Under each front corner of a robot's roof we need one small part with two jobs: it keeps the door shut, and it gives a screen stand on the roof something to screw into.

Datum: the door's inner face, and the underside of the horizontal sheet that your part hangs from. The stand's two M4 x 12 screws come down 17 and 41 mm behind the door, through 4.5 mm of stacked sheet; the lowest sheet has 5.4 mm holes. Each screw may be pulled up with 200 N when someone leans on the screen, and it will be undone often.

On the door sits a steel disc, 12 mm across and 4 thick, centred 13 mm below the sheet and in line with the screws. A magnet of 8 x 2 mm should meet it. A bend in the sheet begins 12 mm to one side. Two are needed.

Plastic alone would creep under a screw that pulls 200 N, so the pull should never pass through it. I set two flanged brass inserts, M4 x 8, into the top. Their 8 mm flanges lie in recesses 1 mm deep, level with the block's top, and can't follow the screw through the sheet's 5.4 mm holes. Tightening clamps brass against aluminium; the block only keeps the inserts in place.

The block is 45 mm long, 14 wide and 21 high. It begins 4 mm behind the door, where the steel disc ends. In that face a pocket of 8.2 x 2 mm takes the magnet flush, 13 mm down, so disc and magnet touch when the door is shut. The magnet is glued in, or the disc would pull it out of the loose pocket. The block's face covers the whole 12 mm disc.

With so little load left, printed PETG is enough for two pieces. They're printed with the insert holes upright, so the holes come out round.

CAD program (FreeCAD, mm):

```python
"""Catch block. Holds the door's magnet, and the inserts for the screen stand.

x runs toward the door, whose inner face lies at x = FACE_X (163); z = 0 is the underside of the sheet, and the screws lie in y = 0.
"""

import FreeCAD as App
import Part
from FreeCAD import Vector

BAR = 20
AXLE_X = 153
SHEET = 1.5
FACE_X = AXLE_X + BAR / 2
ROOF_TOP = 397
RETURN_HOLES_X = (-146, -122, 0, 122, 146)
ROOF_Z = ROOF_TOP - SHEET
RETURN_Z = ROOF_Z - SHEET
CATCH_X = 114
CATCH_W = 14
CATCH_H = 21
CATCH_Z = 381
MAGNET_D = 8
MAGNET_T = 2
STRIKE_T = 4
CATCH_INSERT, CATCH_FLANGE = (5.6, 8), (8, 1)  # the sheet above bears on the insert's flange, so the screw's pull stays in metal
X = Vector(1, 0, 0)
Z = Vector(0, 0, 1)


def block(x, y, z):
    """A box between the given limits."""
    return Part.makeBox(abs(x[1] - x[0]), abs(y[1] - y[0]), abs(z[1] - z[0]), Vector(min(x), min(y), min(z)))


def rods(d, starts, way, length):
    """Cylinders that run one way from their starts."""
    return [Part.makeCylinder(d / 2, length, Vector(*start), way) for start in starts]


def span(size, middle=0):
    return middle - size / 2, middle + size / 2


nose = FACE_X - STRIKE_T
catch = block((CATCH_X, nose), span(CATCH_W), (-CATCH_H, 0))
catch = catch.cut(rods(CATCH_INSERT[0], [(x, 0, 0) for x in RETURN_HOLES_X[3:]], -Z, CATCH_INSERT[1] + 2))
catch = catch.cut(rods(CATCH_FLANGE[0] + 0.2, [(x, 0, 0) for x in RETURN_HOLES_X[3:]], -Z, CATCH_FLANGE[1]))
catch = catch.cut(rods(MAGNET_D + 0.2, [(nose, 0, CATCH_Z - RETURN_Z)], -X, MAGNET_T))

result = catch
Part.show(result)
```
